The operator's controls on our tugger sit in a hinged lid on top of its tower, sloping 9° down to the front.

The opening has a straight back edge, is 364 wide and 203 deep in the middle, with a front bowed at R471 and R16 corners. A ledge 2 below the surface supports the lid all round.

It carries:
- touch panel: cut-out 93 x 119, bezel 102 x 128;
- stop button: 22 mm mount, 60 disc;
- start button: 22 mm mount;
- reset button: 16 mm mount;
- recessed grip: cup 24 x 92, two M3 screws 106 apart;
- two hinges of 1.2 N m friction each, axis 0.5 in front of the opening's back edge, 126 left and right of centre. Each has two M4 screws 25 apart, 12.5 from the axis.

Fittings weigh 0.46 kg. The lid must stay open by itself and bear a 150 N slap. 200 a year.

Supported all round, the lid can be a flat sheet: 2 mm DC01, laser-cut with every opening in one pass, then powder-coated black. It is flush with the surface and leaves a 1 mm gap to the opening.

The touch panel goes in the middle, 68 from the back edge. Stop and start sit 128 to the left and right. That keeps the 60 mm stop disc 34 clear of the bezel, so a hurried hand finds it alone. The small reset lies 43 from start, between centres. The grip is at the front edge, where the lever is longest.

Sheet and fittings weigh about 1.3 kg, with their centre some 90 from the hinge: 1.15 N m, against 2.4 from the two hinges. The lid stays where it is left.

Two millimetres is too thin for threads, so the hinge and grip holes take self-clinching nuts.

The part in FreeCAD (millimetres):

```python
"""Console lid. x runs down the slope, with the lid's back edge at x = 25; y runs to the left from the middle, and the top face is z = 0."""

import math

import FreeCAD as App
import Part
from FreeCAD import Vector

SKIN = 2
GAP = 1
LID_U, LID_HALF, LID_BOW, LID_R = (25, 226), 181, 470, 15
HINGE_Y = 126
HINGE_PITCH = 25
SCREEN_U = 93
SCREEN_CUT = (93, 119)
BUTTON_U, BUTTON_Y, BUTTON_HOLE = 126, 128, 22.3  # IEC 60947 22 mm buttons
RESET_AT, GRIP_U, GRIP_CUP, GRIP_PITCH = (150, -92), 193, (24, 92), 106
CLINCH = {3: (4.2, 6.3, 1.5), 4: (5.4, 7.9, 2), 5: (6.4, 8.7, 2)}  # self-clinching nuts: hole, body, height
DOWN = Vector(0, 0, -1)


def on(frames, places):
    return [frame + place for frame in frames for place in places]


HINGES = [Vector(LID_U[0] - GAP / 2, y, 0) for y in (HINGE_Y, -HINGE_Y)]
HINGE_HOLES = on(HINGES, [Vector(HINGE_PITCH / 2, y, 0) for y in (-HINGE_PITCH / 2, HINGE_PITCH / 2)])
GRIP_HOLES = [Vector(0, s * GRIP_PITCH / 2, 0) for s in (-1, 1)]


def round_upright(solid, radius):
    upright = [e for e in solid.Edges if abs(e.Vertexes[0].Z - e.Vertexes[-1].Z) > 1e-6]
    return solid.makeFillet(radius, upright)


def pad(x, length, width, radius, z0, z1):
    """A block about z with rounded upright corners."""
    block = Part.makeBox(length, width, z1 - z0, Vector(x - length / 2, -width / 2, z0))
    return round_upright(block, radius)


def holes(places, diameter, depth):
    return [Part.makeCylinder(diameter / 2, depth, place, DOWN) for place in places]


def lid_outline():
    back = LID_U[0]
    front = LID_U[1] - LID_BOW + math.sqrt(LID_BOW**2 - LID_HALF**2)
    a, b = Vector(back, LID_HALF, 0), Vector(back, -LID_HALF, 0)
    c, d = Vector(front, -LID_HALF, 0), Vector(front, LID_HALF, 0)
    return Part.Face(Part.Wire([
        Part.LineSegment(a, b).toShape(),
        Part.LineSegment(b, c).toShape(),
        Part.Arc(c, Vector(LID_U[1], 0, 0), d).toShape(),
        Part.LineSegment(d, a).toShape(),
    ]))


lid = round_upright(lid_outline().extrude(DOWN * SKIN), LID_R)

cuts = [
    pad(SCREEN_U, *SCREEN_CUT, 1, -SKIN, 0),
    pad(GRIP_U, GRIP_CUP[0] + 1, GRIP_CUP[1] + 1, 8, -SKIN, 0),
]
cuts += holes([Vector(BUTTON_U, y, 0) for y in (BUTTON_Y, -BUTTON_Y)], BUTTON_HOLE, SKIN)
cuts += holes([Vector(*RESET_AT, 0)], 16.2, SKIN)
cuts += holes(on([Vector(GRIP_U, 0, 0)], GRIP_HOLES), CLINCH[3][0], SKIN)
cuts += holes(HINGE_HOLES, CLINCH[4][0], SKIN)

result = lid.cut(cuts)
Part.show(result)
```
